One locker door, hinged on the right, closes one of four stacked compartments flush with the frame.

Datum: centre of the door's front face.

- Posts stand 203 mm to each side. Their stops begin 20 mm back and reach in to 188 mm from centre.
- Doors repeat every 429 mm in height.
- Two hinge plates, 56 mm long, bear on the right edge 199.5 mm from centre, 143 mm above and below the middle, from 1 to 18 mm back.
- Shelf fronts are 23.1 mm back, behind the gaps between doors. Keys must not slip through.
- The lock's 19 mm barrel, with flats above and below, 16 mm apart, sits 166.5 mm left of centre. It must not turn.
- A separate upright rib, 70 by 415 mm, stiffens the face from behind.
- A hand may lean on the open door's free edge with 150 N.
- Damp clothes inside; 16,000 a year.

A flat sheet would twist under a hand on its free edge, so the door is a pan with a closed rim. I use 0.9 mm DC01 steel, turret punched and folded six times. The flanges meet within 0.3 mm at the corners, which are welded so that the hinge load passes into the whole rim. Powder coating follows the welding.

It measures 399 by 427 mm: 3.5 mm of gap at each post and 2 mm between doors. The left edge is 20 mm deep and lands on the stop. The right edge is 19 mm, so the hinge side never touches first. Both sides have 9 mm returns.

Top and bottom are folded once. Over the middle 372 mm they run on to 22.4 mm, passing between the stops and ending 0.7 mm from the shelf fronts, too tight for a key.

The lock hole is 19.3 mm with flats 16.3 mm apart, so the barrel drops in after coating but cannot turn. Inside, 425 mm of height takes the rib.

The model, in FreeCAD:

```python
"""Door. Top and bottom are folded once, the sides twice; the welded corners pass the hinges' load into the whole rim."""

import math

import FreeCAD as App
import Part
from FreeCAD import Vector

WIDTH = 450
FRAME_T = 0.9
BEND_R = 1  # inside every fold
FRAME_R = BEND_R + FRAME_T  # outside the door's folds
FRAME_NOTCH = FRAME_R + 0.5
FIT = 0.4
SLIT = 0.7  # in front of a shelf, too narrow for a card
UPRIGHT_W = 22
REBATE, LIP = 20, 15  # depth and width of the door stop
HEM_T = 3 * FRAME_T  # the stop's edge is hemmed, as arms brush past it
OPENING = WIDTH - 2 * UPRIGHT_W
TRAY_FRONT = REBATE + HEM_T + FIT  # the shelves lie just behind the stops
SILL_W, SILL_D = OPENING - 2 * (LIP + 2), TRAY_FRONT - SLIT  # the door's top and bottom reach between the stops to the shelves
PITCH = 429
DOOR_GAP = 2
SIDE_GAP = 3.5
DOOR_W, DOOR_H = OPENING - 2 * SIDE_GAP, PITCH - DOOR_GAP
DOOR_D, DOOR_RETURN = REBATE - 1, 9  # only the lock edge reaches the rebate
WELD_GAP = 0.2  # where the door's flanges meet; each corner is TIG welded and dressed
LOCK_EDGE = 33
LOCK_X = LOCK_EDGE - DOOR_W / 2
LOCK_D = 19
LOCK_FLAT = 16
LOCK_PLAY = 0.3

SIDE_L = DOOR_H - 2 * (FRAME_T + WELD_GAP)
END_L = DOOR_W - 2 * (FRAME_T + WELD_GAP)


def rearward_box(width, depth, height, x=0, y=0, z=0):
    """Box centred on x and z, reaching rearward from y."""
    return Part.makeBox(width, depth, height, Vector(x - width / 2, y, z - height / 2))


def side_block(inset, radius):
    """Block as deep as each side of the door, inset from its outside, with rounded folds."""
    x = DOOR_W / 2 - inset
    left, right = REBATE - inset, DOOR_D - inset
    points = [(-x, inset), (x, inset), (x, right), (0, right), (0, left), (-x, left), (-x, inset)]
    outline = Part.makePolygon([Vector(px, py, -SIDE_L / 2) for px, py in points])
    block = Part.Face(outline).extrude(Vector(0, 0, SIDE_L))
    folds = [
        e for e in block.Edges
        if e.BoundBox.ZLength > SIDE_L / 2 and abs(e.CenterOfMass.x) > x / 2
    ]
    return block.makeFillet(radius, folds)


def end_block(inset, radius):
    """Block between the top and bottom flanges, open to the rear, with rounded folds."""
    block = rearward_box(END_L, DOOR_D - inset, DOOR_H - 2 * inset, y=inset)
    folds = [
        e for e in block.Edges
        if e.BoundBox.XLength > END_L / 2 and e.CenterOfMass.y < DOOR_D / 2
    ]
    return block.makeFillet(radius, folds)


# sides, with their lips turned in and the web notched at the corners
sides = side_block(0, FRAME_R).cut(side_block(FRAME_T, BEND_R))
sides = sides.cut(rearward_box(DOOR_W - 2 * DOOR_RETURN, REBATE, DOOR_H, y=FRAME_T))
for s in (1, -1):
    sides = sides.cut(rearward_box(DOOR_W, FRAME_NOTCH, 2 * FRAME_NOTCH, z=s * DOOR_H / 2))

# top and bottom
ends = end_block(0, FRAME_R).cut(end_block(FRAME_T, BEND_R))
for s in (1, -1):
    ends = ends.cut(rearward_box(2 * FRAME_NOTCH, FRAME_NOTCH, DOOR_H, x=s * DOOR_W / 2))

door = sides.fuse(ends)
for s in (1, -1):
    sill = rearward_box(SILL_W, SILL_D - DOOR_D, FRAME_T, y=DOOR_D, z=s * (DOOR_H - FRAME_T) / 2)
    door = door.fuse(sill)
door = door.removeSplitter()

lock_r = (LOCK_D + LOCK_PLAY) / 2
flat_z = (LOCK_FLAT + LOCK_PLAY) / 2
flat_x = math.sqrt(lock_r**2 - flat_z**2)
a = Vector(LOCK_X + flat_x, -FRAME_T, -flat_z)
b = Vector(LOCK_X + flat_x, -FRAME_T, flat_z)
c = Vector(LOCK_X - flat_x, -FRAME_T, flat_z)
d = Vector(LOCK_X - flat_x, -FRAME_T, -flat_z)
double_d = Part.Wire([
    Part.Arc(a, Vector(LOCK_X + lock_r, -FRAME_T, 0), b).toShape(),
    Part.LineSegment(b, c).toShape(),
    Part.Arc(c, Vector(LOCK_X - lock_r, -FRAME_T, 0), d).toShape(),
    Part.LineSegment(d, a).toShape(),
])
lock = Part.Face(double_d).extrude(Vector(0, 2 * FRAME_T, 0))

result = door.cut(lock)
Part.show(result)
```
